Inside the robot's pedestal, the thin back panel needs a support from the column, 290 mm above the floor. Someone's knee may push the panel there with 100 N.

The column is 80 mm wide and 40 mm deep, with T-slots in its rear face 20 mm either side of the middle; M6 slot nuts fit them. At this height the panel's inner face is 144 mm behind the column's rear face. It slopes 20.5 degrees from upright, further back toward the floor. Its M4 screws come in 17 mm down the slope from that line, 87 mm either side of the middle, and there's no reaching behind them once the panel is on.

The pedestal's sides stand at least 107 mm from the middle, with flanges that come in to 104 mm at the back. A cable loom with a grommet for a 20 mm hole passes 22 mm behind the column's rear face and 58 mm to the left. Build 12 a year.

The push has to travel from two points near the panel's edges to two slots only 40 mm apart. A flat shelf does that in its own plane, where 2 mm sheet is stiff. I cut it from 5052-H32 by laser and fold it twice.

Toward the column, a tab 64 mm wide folds down flat against the rear face, with two 6.6 mm holes for the slot nuts' screws. Toward the panel, a 28 mm flange folds down by 69.5 degrees, so it lies flat against the slope. Clinch nuts in it hold the M4 threads, since nobody can reach behind.

The shelf is 202 mm wide, 3 mm clear of the sides' flanges. Two arms run forward past the column with 1 mm of play, which helps to line the shelf up during fitting. The loom has its 20 mm hole beside the tab.

The part in CadQuery (millimetres):

```python
"""Lower rib, where it stands in the robot: x runs backward from the column's middle, so the column's rear face is at x = 20;
y runs to the robot's right, and z up from the floor."""

import math
import cadquery as cq

CLEAR = {2.5: 2.9, 3: 3.4, 4: 4.5, 5: 5.5, 6: 6.6, 8: 9}
CLINCH = {4: (5.4, 7.9, 2), 6: (8.7, 11, 4)}
BUSHES = {"Large bush": (20, 8, 23), "Small bush": (16, 6, 19), "Shaft bush": (12, 7, 15)}  # slit, so that they go on after the plugs are through: hole, length, collar
DECK = 215
RIB_LOOM_AT = (42, -58)
LOOM_HOLE = BUSHES["Large bush"][0]
COLUMN_X = 20
COLUMN_Y = 40
SLOT_Y = 20
PED_KNEE, PED_KNEE_BACK = (-113, 81, 538), (62, 95, 563)
PED_SOLE = DECK + 0.5
PED_FOOT = (-5, 114, PED_SOLE)
PED_HEEL = (192, PED_SOLE)
RIBS = {"Lower rib": 290, "Middle rib": 500, "Upper rib": 690}
RIB_T, RIB_FRONT, RIB_TAB, RIB_SCREW = 2, -18, 28, 17
RETURN_W = 20
BEND_R = 2 * RIB_T  # outside of a bend
RELIEF = 12  # beyond each end of the tab's bend


def both_halves(corners):
    """An outline that is symmetric about its first axis, from one half of it."""
    return [*corners, *((x, -y) for x, y in reversed(corners))]


def on_facet(facet, x, z):
    """The point of a facet at x and z."""
    a, b, c = (cq.Vector(*p) for p in facet)
    n = (b - a).cross(c - a)
    return (x, a.y - (n.x * (x - a.x) + n.z * (z - a.z)) / n.y, z)


CALF = (PED_KNEE, PED_KNEE_BACK, PED_FOOT)


def rib_flange(z):
    """Where a rib at z meets the back panel, the way that its flange runs, the way out, and the flange's half width."""
    a = cq.Vector(PED_KNEE_BACK[0], 0, PED_KNEE_BACK[2])
    b = cq.Vector(PED_HEEL[0], 0, PED_HEEL[1])
    at = a + (b - a) * ((z - a.z) / (b.z - a.z))
    run = (b - a).normalized()
    out = run.cross(cq.Vector(0, 1, 0))
    return at, run, out, on_facet(CALF, at.x, z)[1] - RETURN_W - 7


def bent_lip(section, half):
    """A lip with its bend, from a section in x and z that starts at the bend's outer corner and has the inner one fourth."""
    (xo, zo), (xi, zi) = section[0], section[3]
    return (
        cq.Workplane("XZ")
        .polyline(section).close()
        .extrude(half, both=True)
        .edges(cq.selectors.NearestToPointSelector((xo, 0, zo))).fillet(BEND_R)
        .edges(cq.selectors.NearestToPointSelector((xi, 0, zi))).fillet(BEND_R - RIB_T)
    )


def rib(z):
    """A shelf round the column, with a tab on the column's back and a flange for the back panel."""
    at, run, out, half = rib_flange(z)
    tab, notch = COLUMN_Y - 8, COLUMN_Y + 1
    bend = math.tan(math.acos(run.x) / 2)
    back = at.x - BEND_R * bend

    shelf = (
        cq.Workplane("XY", origin=(0, 0, z))
        .polyline(both_halves([
            (COLUMN_X + BEND_R, tab + RELIEF),
            (COLUMN_X - 1, tab + RELIEF),
            (COLUMN_X - 1, notch),
            (RIB_FRONT, notch),
            (RIB_FRONT, half + 4),
            (back, half + 4),
        ]))
        .close()
        .extrude(-RIB_T)
    )
    shelf = shelf.edges("|Z").edges("<X").edges("not (<Y or >Y)").fillet(3)
    shelf = shelf.edges("|Z").edges("<X").edges("<Y or >Y").fillet(5)

    end = at + run * RIB_TAB
    inner_end = end - out * RIB_T
    flange = bent_lip([
        (at.x, z),
        (end.x, end.z),
        (inner_end.x, inner_end.z),
        (at.x - RIB_T * bend, z - RIB_T),
        (back - 10, z - RIB_T),
        (back - 10, z),
    ], half)

    foot = bent_lip([
        (COLUMN_X, z),
        (COLUMN_X, z - RIB_TAB),
        (COLUMN_X + RIB_T, z - RIB_TAB),
        (COLUMN_X + RIB_T, z - RIB_T),
        (COLUMN_X + BEND_R + 10, z - RIB_T),
        (COLUMN_X + BEND_R + 10, z),
    ], tab)

    rib_screws = (
        cq.Workplane(cq.Plane(origin=at.toTuple(), xDir=(0, 1, 0), normal=out.toTuple()))
        .pushPoints([(s * (half - 10), -RIB_SCREW) for s in (-1, 1)])
        .circle(CLINCH[4][0] / 2)
        .extrude(-RIB_T)
    )
    column_screws = (
        cq.Workplane("YZ", origin=(COLUMN_X, 0, z))
        .pushPoints([(s * SLOT_Y, -RIB_SCREW) for s in (-1, 1)])
        .circle(CLEAR[6] / 2)
        .extrude(RIB_T)
    )
    loom = (
        cq.Workplane("XY", origin=(*RIB_LOOM_AT, z))
        .circle(LOOM_HOLE / 2)
        .extrude(-RIB_T)
    )
    return shelf.union(flange).union(foot).cut(rib_screws).cut(column_screws).cut(loom)


result = rib(RIBS["Lower rib"])
```
